In this robot arm each pitch servo is the body of its link. The holder grips the servo and carries the next bracket. The datum is the servo's output axis (y), with x along the link and z toward its back.

- Servo body: x -11.2 to 33.2, y ±13, z ±11 mm. M2 threads, 6 mm deep, in both y faces at x -9 and 31, z ±9.
- Plugs stand in one y face at x 14, out to z ±7.9.
- The link swings 90° each way between cheeks 38 mm apart. Screw heads on the supporting bracket come within 23.1 mm of the axis.
- The next bracket has a flat base with four 3.4 mm holes, 14 mm in y by 10 mm in z, centred on the x axis. Its outer face sits at x 36.7.
- That joint carries 1.2 N m from a load 304 mm further out, where sag must stay well under 2 mm.
- 6,000 a year.

Sag at the far joint decides this part. I bend it from 2 mm sheet as an open tray over the servo's back, with a face at each end. The loaded end face keeps its full 25 mm width through the bend, yet in 5052, bending freely, it would still give 2.6 mm at the load. So its M3 clinch nuts, 1.5 mm thick, stand inward and touch the servo's end at x 33.2, and the servo props the face.

That prop only pushes, so it works while the load pulls toward the tray's open side. With the arm stretched to the other side, the load pulls toward the back, the nuts lift off the servo and in 5052 the full 2.6 mm would return, which misses the 2 mm limit. So the holder that bears the 1.2 N m is bent from 2 mm mild steel in the same shape: at 205 GPa against 70 it gives 0.9 mm, for about 30 g more. It is zinc-plated against rust before its nuts are pressed in. The holders further out bear less and stay 5052, since there the same 30 g would hang on a longer arm from the shoulder servo.

To keep that bend whole, the side bends are the ones that are cut short, with 1.5 mm slits. The side flanges stand 26.3 mm apart, and the case screws draw in the 0.3 mm of play. They stop at z 8.5, clear of the plugs, and only rounded ears reach down round the four M2 screws.

The short end's bent corner sweeps a radius of 20.7 mm, which clears the screw heads by 2.4 mm. Crossed slots lighten the faces.

The part in FreeCAD (millimetres):

```python
"""Servo holder, turned half a turn about x from the brief: its back lies on z = 0, and the servo's output axis runs at x = -11.45, z = 17.5."""

import math
import FreeCAD as App
import Part
from FreeCAD import Vector

SHEET = 2  # mild steel for the holder that bears 1.2 N m, 5052 for those further out
BEND_R = 2  # one thickness, the least that 5052 bears
BEND = BEND_R + SHEET
RELIEF = 1
M2_CLEAR = 2.4
CLINCH_HOLE = 4.2
CLINCH_BODY = (6.3, 1.5)
JOINT_HOLES = (14, 10)  # four M3 wherever two brackets meet
SPARE_HOLE = 3  # the same pattern, unused, in the holder's back and nose
STAR_W, STAR_R = 3, 2.5
STAR_LONG, STAR_SHORT, STAR_WEB = 26, 12, 13
STAR_NUTS = 9  # shorter between the clinch nuts
SERVO_L = 44.4
SERVO_T = 26
SERVO_X = 11
SERVO_HOLES = (40, 18)
HOLDER_PLAY = 0.3  # between servo and side flanges, which the case screws draw in
HOLDER_NOSE, HOLDER_W, HOLDER_BACK = 13.8, SERVO_T + HOLDER_PLAY + 2 * SHEET, 17.5
HOLDER_SIDE_H, HOLDER_EAR_R = 9, 3.2  # the side flanges end clear of the servo's plugs
HOLDER_END_W, HOLDER_END_H, CORNER_R = 25, 27.5, 3
HOLDER_SLIT, HOLDER_TAB = 1.5, 0.5  # the side bends are relieved, so that the end faces bend over their whole width
HOLDER_END = SERVO_X + SERVO_L / 2 + CLINCH_BODY[1] + SHEET
HOLDER_L, HOLDER_X = HOLDER_END + HOLDER_NOSE, (HOLDER_END - HOLDER_NOSE) / 2


def polar(radius, angle):
    return radius * math.cos(math.radians(angle)), radius * math.sin(math.radians(angle))


def corners(along, across, y=0):
    return [(i * along / 2, y + j * across / 2) for i in (-1, 1) for j in (-1, 1)]


def plate(length, width, y):
    """A sheet on z = 0, centred in x, that starts at y."""
    return Part.makeBox(length, width, SHEET, Vector(-length / 2, y, 0))


def disc(radius, x, y):
    return Part.makeCylinder(radius, SHEET, Vector(x, y, 0))


def upright_edges(shape):
    return [e for e in shape.Edges if e.BoundBox.ZLength > SHEET / 2]


def slot(length):
    end, r = length / 2, STAR_W / 2
    c = end - r
    outline = [
        Part.LineSegment(Vector(-c, -r, 0), Vector(c, -r, 0)),
        Part.Arc(Vector(c, -r, 0), Vector(end, 0, 0), Vector(c, r, 0)),
        Part.LineSegment(Vector(c, r, 0), Vector(-c, r, 0)),
        Part.Arc(Vector(-c, r, 0), Vector(-end, 0, 0), Vector(-c, -r, 0)),
    ]
    return Part.Face(Part.Wire([g.toShape() for g in outline])).extrude(Vector(0, 0, SHEET))


def star(along, across):
    """The crossed slots in each bracket face."""
    upright = slot(across).rotated(Vector(0, 0, 0), Vector(0, 0, 1), 90)
    cut = slot(along).fuse(upright).removeSplitter()
    inner = [e for e in upright_edges(cut) if math.hypot(e.CenterOfMass.x, e.CenterOfMass.y) < STAR_W]
    return cut.makeFillet(min(STAR_R, (min(along, across) - 2 * STAR_W) / 2 - 0.2), inner)


def flange_plane(azimuth, outside):
    """A flange's outer face: x along the bend, y up from the web's underside."""
    turn = App.Rotation(Vector(0, 0, 1), azimuth + 90) * App.Rotation(Vector(1, 0, 0), 90)
    return App.Placement(Vector(*polar(outside, azimuth), 0), turn)


def flange(face, azimuth, outside, width):
    """A face bent up square from a web that lies on z = 0, with its bend of that width."""
    def at(radius, angle):
        out, up = polar(radius, angle)
        return Vector(-width / 2, BEND + up, -BEND + out)

    outline = [
        Part.Arc(at(BEND, -90), at(BEND, -45), at(BEND, 0)),
        Part.LineSegment(at(BEND, 0), at(BEND_R, 0)),
        Part.Arc(at(BEND_R, 0), at(BEND_R, -45), at(BEND_R, -90)),
        Part.LineSegment(at(BEND_R, -90), at(BEND, -90)),
    ]
    bend = Part.Face(Part.Wire([g.toShape() for g in outline])).extrude(Vector(width, 0, 0))
    bent = bend.fuse(face.translated(Vector(0, 0, -SHEET)))
    return bent.transformed(flange_plane(azimuth, outside).toMatrix())


def holder_web():
    along = HOLDER_L - 2 * BEND
    web = plate(along, HOLDER_END_W, -HOLDER_END_W / 2)
    cuts = [star(STAR_LONG, STAR_SHORT)]
    for y in (-HOLDER_W / 2, HOLDER_W / 2):
        notch = plate(along - 2 * HOLDER_TAB, 2 * BEND, y - BEND)
        cuts.append(notch.makeFillet(RELIEF, upright_edges(notch)))
    cuts += [disc(SPARE_HOLE / 2, x, y) for x, y in corners(*JOINT_HOLES)]
    return web.cut(cuts)


def holder_side(shift):
    """shift: from the flange's middle to the middle of the servo's holes."""
    length, screws = HOLDER_L - 2 * RELIEF, HOLDER_BACK - SERVO_HOLES[1] / 2
    face = plate(length, HOLDER_SIDE_H - BEND, BEND)
    face = face.makeFillet(RELIEF, upright_edges(face))
    places = [shift - SERVO_HOLES[0] / 2, shift + SERVO_HOLES[0] / 2]
    face = face.multiFuse([disc(HOLDER_EAR_R, x, screws) for x in places]).removeSplitter()
    return face.cut([disc(M2_CLEAR / 2, x, screws) for x in places])


def end_face(width, hole, star_width=STAR_WEB):
    """The face where two brackets meet, its star and holes centred on the link's centre line."""
    face = plate(width, HOLDER_END_H - BEND, BEND)
    top = [e for e in upright_edges(face) if e.CenterOfMass.y > HOLDER_BACK]
    face = face.makeFillet(CORNER_R, top)
    cuts = [star(star_width, STAR_SHORT).translated(Vector(0, HOLDER_BACK, 0))]
    cuts += [disc(hole / 2, x, y) for x, y in corners(*JOINT_HOLES, y=HOLDER_BACK)]
    return face.cut(cuts)


def holder_flanges():
    side_bend, shift = HOLDER_L - 2 * (BEND + HOLDER_TAB + HOLDER_SLIT), HOLDER_X - SERVO_X
    return [(holder_side(shift), 90, HOLDER_W / 2, side_bend), (holder_side(-shift), 270, HOLDER_W / 2, side_bend),
            (end_face(HOLDER_END_W, CLINCH_HOLE, STAR_NUTS), 0, HOLDER_L / 2, HOLDER_END_W),
            (end_face(HOLDER_END_W, SPARE_HOLE), 180, HOLDER_L / 2, HOLDER_END_W)]


holder = holder_web().multiFuse([flange(*side) for side in holder_flanges()])

result = holder.removeSplitter()
Part.show(result)
```
